- Turns a drive through 90° in a robot's wrist: a mitre gear at one end, a spur gear at the other. Two to a robot, 600 a year.
- Datum: the point where the two bevel axes cross.
- Mate: mitre gear of 18 teeth, module 2.
- Two ball bearings, 17 × 30 × 7 mm, at 23 to 30 and 60 to 67 mm. Shims, 0.5 mm nominal, set the gear's depth at the front bearing and take up play behind the rear one.
- Spur gear: bore 16 mm, 14 mm wide, from 70 to 84 mm, on a key 5 mm wide and 12 mm long.
- Everything beyond the front bearing slides on from the far end. Nothing may pass 90 mm.
- 13 N m peak, 3200 rpm, in grease.

Gear and shaft are one piece. A separate 18-tooth gear on a 17 mm shaft would keep only about 0.6 mm of metal between keyway and tooth root at its small end.

The piece is turned from 16MnCr5, the teeth and key seat are milled, and the journals are ground after case-hardening. Tooth force is 13 / 0.0162 = 800 N on a face about 5 mm wide, roughly 270 MPa at the root, which hardened teeth bear.

Diameters only step down from the teeth, so all parts go on from one end. A 21 mm collar ends at 22.5 mm and leaves 0.5 mm for the front shim. No grinding wheel leaves a sharp corner, and the shim, with a bore of 17.1 mm and so only 0.04 mm of play a side, would ride on the wheel's radius and not seat on the collar. An undercut at the collar, 1 mm wide and 0.2 mm deep, lets the wheel run out; it takes 0.5 mm of the front bearing's 7 mm seat. The 17 mm journal carries both bearings, with a circlip groove behind the rear shim.

At 70 mm the shaft drops to 16 mm, and that shoulder places the spur gear. The key seat lies under the gear's middle, and a second groove at 84 mm holds it on. The shaft ends at 87 mm with a centre hole for turning and grinding. With that one alone the journals couldn't be ground between centres, so the gear's face has a second 60° centre hole, 3 mm deep like the first.

CAD program (CadQuery, mm):

```python
"""Bevel shaft."""

import math
import cadquery as cq

SHIM = 0.5  # nominal; each shim is chosen at assembly, in steps of 0.02
TIGHT = 0.012  # the interference of bearing rings, dowels and keys
KEY_SEAT = {4: (4, 2.5, 1.8), 5: (5, 3, 2.3), 6: (6, 3.5, 2.8), 10: (8, 5, 3.3)}  # DIN 6885 by width: height, depth in shaft, depth in hub

PRESSURE_ANGLE = math.radians(20)
BEVEL_MODULE = 2
SMALL_TEETH = 18
BEVEL_ADDENDUM, BEVEL_DEDENDUM, BEVEL_BACKLASH = 1.6, 2.1, 0.04  # stub teeth; the shims set their play and their contact; milled to size and not lapped
BEVEL_TOE = 0.8  # the toe's share of the cone distance


def half_tooth(module, teeth, r, backlash):
    """Half the angle that an involute tooth fills at radius r."""
    pitch = module * teeth / 2
    involute = lambda a: math.tan(a) - a
    return (math.pi * module / 2 - backlash) / (2 * pitch) + involute(PRESSURE_ANGLE) - involute(math.acos(min(pitch * math.cos(PRESSURE_ANGLE) / r, 1)))


def on_cone(teeth, height, share=1):
    """(r, z) of a mitre gear whose apex is the origin: `height` over the pitch cone at the heel, `share` of the way out to it."""
    r = BEVEL_MODULE * teeth / 2
    return share * (r + height / math.sqrt(2)), share * (r - height / math.sqrt(2))


def bevel_flank(teeth):
    """Root, pitch and tip point of one flank of the gap on +x, at the heel."""
    virtual = teeth * math.sqrt(2)
    cone, points = BEVEL_MODULE * virtual / 2, []
    for height in (-BEVEL_DEDENDUM, 0, BEVEL_ADDENDUM + 0.4):
        angle = math.pi / virtual - half_tooth(BEVEL_MODULE, virtual, cone + height, BEVEL_BACKLASH)
        r, z = on_cone(teeth, (cone + height) * math.cos(angle) - cone)
        points.append(cq.Vector(r, (cone + height) * math.sin(angle), z))
    return points


def bevel_rim(teeth):
    """The blank from the toe's tip over the heel's tip down the back cone."""
    return [on_cone(teeth, BEVEL_ADDENDUM, BEVEL_TOE), on_cone(teeth, BEVEL_ADDENDUM), on_cone(teeth, -BEVEL_DEDENDUM - 2)]


def bevel_gaps(teeth):
    def gap(share):
        left = [p * share for p in bevel_flank(teeth)]
        right = [cq.Vector(p.x, -p.y, p.z) for p in left[::-1]]
        return cq.Wire.assembleEdges([
            cq.Edge.makeThreePointArc(*left),
            cq.Edge.makeLine(left[-1], right[0]),
            cq.Edge.makeThreePointArc(*right),
            cq.Edge.makeLine(right[-1], left[0]),
        ])

    cutter = cq.Solid.makeLoft([gap(0.62), gap(1.04)], True)
    return cq.Workplane("XY").polarArray(0, 0, 360, teeth).eachpoint(lambda loc: cutter.moved(loc))


JOURNAL_D, SHAFT_END_D, BEARING_Z, SHOULDER_END_Z, SHAFT_END_Z, SPUR_W = 17, 16, (23, 60), 70, 87, 14
SHAFT_KEY, CENTRE_HOLE = (5, 12), 3
EDGE = 0.5

# The blank: a small bevel on its journal, with a centre hole in the far end and in the gear's face
rim = bevel_rim(SMALL_TEETH)
journal, end = (JOURNAL_D + TIGHT) / 2, (SHAFT_END_D - 0.02) / 2
collar_z, face_z = BEARING_Z[0] - SHIM, rim[0][1]
centre_r = CENTRE_HOLE / math.sqrt(3)

shaft = (
    cq.Workplane("XZ")
    .polyline([
        *rim,
        (10.5, rim[-1][1]),
        (10.5, collar_z),
        (journal, collar_z),
        (journal, SHOULDER_END_Z),
        (end, SHOULDER_END_Z),
        (end, SHAFT_END_Z - EDGE),
        (end - EDGE, SHAFT_END_Z),
        (centre_r, SHAFT_END_Z),
        (0, SHAFT_END_Z - CENTRE_HOLE),
        (0, face_z + CENTRE_HOLE),
        (centre_r, face_z),
    ])
    .close()
    .revolve(360, (0, 0, 0), (0, 1, 0))
)

shaft = shaft.cut(bevel_gaps(SMALL_TEETH))

# Grooves as (diameter, width, z)
SHAFT_GROOVES = (16.2, 1.1, BEARING_Z[1] + 7 + SHIM - 0.1), (15.2, 1.1, SHOULDER_END_Z + SPUR_W)
UNDERCUT = (JOURNAL_D - 0.4, 1, collar_z)  # the grinding wheel runs out here, so the front shim seats on the collar
for d, width, z in (*SHAFT_GROOVES, UNDERCUT):
    shaft = shaft.cut(
        cq.Workplane("XY", origin=(0, 0, z)).circle(JOURNAL_D / 2 + 1).circle(d / 2).extrude(width)
    )

# The key seat on the +x side, milled from its floor outwards
key_width, key_length = SHAFT_KEY
key_floor = cq.Plane(
    origin=(SHAFT_END_D / 2 - KEY_SEAT[key_width][1], 0, SHOULDER_END_Z + SPUR_W / 2),
    xDir=(0, 0, 1),
    normal=(1, 0, 0),
)
shaft = shaft.cut(cq.Workplane(key_floor).slot2D(key_length, key_width - TIGHT).extrude(2 * key_width))

result = shaft
```
